- Goes between the two upright plates of a wind-tunnel stand. It ties them together against side loads and stops the model airplane's pitch.
- Datum: the pitch axis; x downwind, z up.
- The plates are 6 mm thick, 4 mm apart, and reach from x = -18 to 18. Their 24 mm wide tangs stand in a socket from z = -338.3 down to -368.3.
- The airplane's keel, 2.5 mm thick, swings between the plates. At 76° nose-up its belly runs through (6.2, -70.6) and (11.8, -89.8), and must rest there.
- With the pitch drive stalled against the stop, the belly presses with 22 N.
- A lead climbs in the same gap from z = -304. Leave at least 12 mm of the upwind side open.
- Annual need: two.

The gap sets the thickness: 4 mm acrylic sheet, laser-cut and cemented to both plates. Two loose plates have 1,296 mm⁴ against side bending; joined as one beam they have about 12,200, nine times as much.

In the socket the piece is 24 mm wide, like the tangs, and fills the pack. Above the socket it narrows to a web from x = -4 to 12, which leaves 14 mm upwind for the lead. A 45° ramp joins the two widths.

The top's downwind side is cut along the belly's line at 76°, so the keel lands on a face 21 mm long and not on a corner. Over 21 x 2.5 mm, 22 N is 0.4 MPa. The bottom corners are chamfered by 1 mm.

The model, in CadQuery:

```python
"""Strut spacer. Cemented between the struts, it makes one beam of them; its slanted top is the pitch stop. Its origin lies on the tunnel floor, 390 mm below the pitch axis; x points downwind and y up."""

from math import atan2, cos, degrees, dist, radians, sin, sqrt
import cadquery as cq

PITCH_STOP = 76  # the belly lands on the strut spacer, 11 degrees short of the pitch drive's dead centre
STAND_PLATE, THIN_PLATE = 6, 4  # acrylic of the stand
BELLY_FRONT = (-168, -14)
BELLY = (20, -12.5)
BELLY_REAR = (155, -7.5)
STAND_H, PIN_DROP = 400, 10
PIN_Z = STAND_H - PIN_DROP
SENSOR_H = 15.7
BASE_TOP = SENSOR_H + STAND_PLATE
FOOT_LAYERS = 5
FOOT_H = FOOT_LAYERS * STAND_PLATE
TANG_W = 24
STRUT_GAP = THIN_PLATE
WEB_FRONT, STOP_SPAN = -4, (70, 90)  # the spacer's web between the struts, and the stretch of belly that lands on it


def polar(origin, length, angle):
    return origin[0] + length * cos(radians(angle)), origin[1] + length * sin(radians(angle))


def bearing(a, b):
    return degrees(atan2(b[1] - a[1], b[0] - a[0]))


def crossing(a, angle_a, b, angle_b):
    """Where two lines meet, each given by a point and its direction."""
    return polar(a, dist(a, b) * sin(radians(bearing(a, b) - angle_b)) / sin(radians(angle_a - angle_b)), angle_a)


def pitched(point, pitch):
    """A point of the airplane's side, in the stand's x and z."""
    return polar((0, PIN_Z), dist((0, 0), point), bearing((0, 0), point) - pitch)


def belly(x):
    """The point of the keel's lower edge at x."""
    front, rear = [(polar(BELLY, dist(BELLY, end) / 2, bearing(BELLY, end)), bearing(BELLY, end) + 90) for end in (BELLY_FRONT, BELLY_REAR)]
    centre = crossing(*front, *rear)
    return x, centre[1] - sqrt(dist(centre, BELLY) ** 2 - (x - centre[0]) ** 2)


upper, lower = [pitched(belly(x), PITCH_STOP) for x in STOP_SPAN]
half, foot_top = TANG_W / 2, BASE_TOP + FOOT_H
outline = [
    (-half, BASE_TOP),
    (half, BASE_TOP),
    crossing(upper, bearing(upper, lower), (half, 0), 90),
    upper,
    (WEB_FRONT, upper[1]),
    (WEB_FRONT, foot_top + half + WEB_FRONT),
    (-half, foot_top),
]

result = (
    cq.Workplane("XY")
    .polyline(outline)
    .close()
    .extrude(STRUT_GAP)
    .edges("|Z")
    .edges("<Y")
    .chamfer(1)
)
```
